This rotating cup joins the magnets of a drone's outrunner motor to its shaft and propeller, 60 a year, at up to 8,400 rpm and 3 N m. All distances are along the axis from the aft face of the shaft's 15 mm collar: the magnet ring, 93 mm outside and 10 mm long, is centred 23 mm forward, the fixed base's rim ends 41 mm forward, and its bearing tube, 30 mm across, reaches inside to 9 mm forward; aft of the collar the shaft is 9.98 mm across with a flat centred at 11 mm, the propeller's front washer must be supported at 26 mm against a 10 kN clamp, and its rim lies at 28 mm. A 48 mm hub, 24.8 mm long with a 20 mm bore, is held by four M3 screws on a 33 mm circle and mustn't touch that rim; cooling air has to leave through the end, outside the hub.

The clamp force decides the middle. A thin floor would bend under 10 kN, so a boss 23 mm long stands on it and carries the force straight to the collar. Its section, less the set screw's hole, is about 214 mm², or 47 MPa. The collar bears on about 82 mm² inside the bore's chamfer, or 122 MPa, which 6061-T6 stands.

The floor is 3 mm thick, so the hub ends 0.2 mm short of the washer's rim. An M4 set screw in the boss meets the shaft's flat.

I turn the magnet seat and the 10 mm shaft bore in one chucking, since the magnets must run true to the shaft. The seat is 93.05 mm and ends at a step, which sets the ring's place; the bond there carries 3 N m at about 0.02 MPa. Walls are about 1.5 mm, and the open end stops 1 mm from the base. Eight 20 mm vents on a 68 mm circle begin where the hub ends, with 6 mm of metal between them.

The model, in FreeCAD:

```python
"""Motor bell. The magnet ring is bonded against the step in its bore; a set screw in the boss bears on the shaft's flat.

z runs aft from the open end; the aft face of the shaft's collar lies at z = 40. PROPELLER_AT, HUB_AT and BLADE_FRONT
are distances aft of the drone's tail face, which is 77 forward of that collar face.
"""

import math

import FreeCAD as App
import Part
from FreeCAD import Vector

EDGE = 0.5  # lead-in chamfers
PEDESTAL_L = 30
MOTOR_D, MOTOR_L, RIM_D, RIM_L, RIM_RADIUS, BELL_GAP = 96, 50, 97, 6, 5, 1
MOTOR_VENT_D, MOTOR_VENT_CIRCLE, MOTOR_VENTS = 20, 68, 8  # in the bell
SPIGOT_PLAY = 0.05
RING_L = 10
RING_Z = 12
BELL_L = MOTOR_L - RIM_L - BELL_GAP
BELL_SEAT = 93.05
BELL_BORE = 92.5
BELL_WALL = 3
BOSS_D = 20
BOSS_SCREW = 4
BOSS_SCREW_Z = 8
PROPELLER_AT = 112
HUB_SCREW = 3
HUB_CIRCLE = 33
WASHER_T = 2.5
WASHER_SPIGOT = 2
PROPELLER_BORE = 10
PROPELLER_HUB_T = 9
HUB_AT = PEDESTAL_L + MOTOR_L
BLADE_FRONT = PROPELLER_AT - PROPELLER_HUB_T / 2
BOSS_L = BLADE_FRONT - WASHER_T - WASHER_SPIGOT - HUB_AT  # the front drive washer seats on the bell's boss, clear of the hub's rim
CLEARANCE = {2: 2.4, 3: 3.4, 4: 4.5, 5: 5.5}
MOUNT_ANGLES = 45, 135, 225, 315


def turned(profile):
    """A solid about z from the corners (diameter, z) of its section."""
    points = [Vector(d / 2, 0, z) for d, z in profile]
    section = Part.Face(Part.makePolygon(points + points[:1]))
    return Part.makeSolid(section.revolve(Vector(0, 0, 0), Vector(0, 0, 1), 360))


def rim(part, d, z):
    """The round edges of that diameter at that height."""
    return [e for e in part.Edges if isinstance(e.Curve, Part.Circle)
            and abs(2 * e.Curve.Radius - d) + (e.Curve.Center - Vector(0, 0, z)).Length < 0.001]


def holes(d, circle, angles):
    """Cylinders along z, spaced round a circle of that diameter."""
    return [Part.makeCylinder(d / 2, BELL_L + BOSS_L,
                              Vector(circle / 2 * math.cos(math.radians(a)), circle / 2 * math.sin(math.radians(a)), 0))
            for a in angles]


boss, floor, step = BOSS_D - SPIGOT_PLAY, BELL_L - BELL_WALL, RING_Z + RING_L
outside = [(MOTOR_D, 0), (MOTOR_D, BELL_L - RIM_L), (RIM_D, BELL_L - RIM_L), (RIM_D, BELL_L), (boss, BELL_L), (boss, BELL_L + BOSS_L)]
inside = [(PROPELLER_BORE, BELL_L + BOSS_L), (PROPELLER_BORE, floor), (BELL_BORE, floor), (BELL_BORE, step), (BELL_SEAT, step), (BELL_SEAT, 0)]
bell = turned(outside + inside)
bell = bell.makeFillet(RIM_RADIUS, rim(bell, RIM_D, BELL_L))
bell = bell.makeChamfer(EDGE, rim(bell, boss, BELL_L + BOSS_L) + rim(bell, BELL_SEAT, 0) + rim(bell, PROPELLER_BORE, floor))
vents = holes(MOTOR_VENT_D, MOTOR_VENT_CIRCLE, [i * 360 / MOTOR_VENTS for i in range(MOTOR_VENTS)])
hub_holes = holes(CLEARANCE[HUB_SCREW], HUB_CIRCLE, MOUNT_ANGLES)
boss_screw = Part.makeCylinder(BOSS_SCREW / 2, BOSS_D, Vector(0, 0, BELL_L + BOSS_SCREW_Z), Vector(1, 0, 0))
bell = bell.cut(vents + hub_holes + [boss_screw])

result = bell
Part.show(result)
```
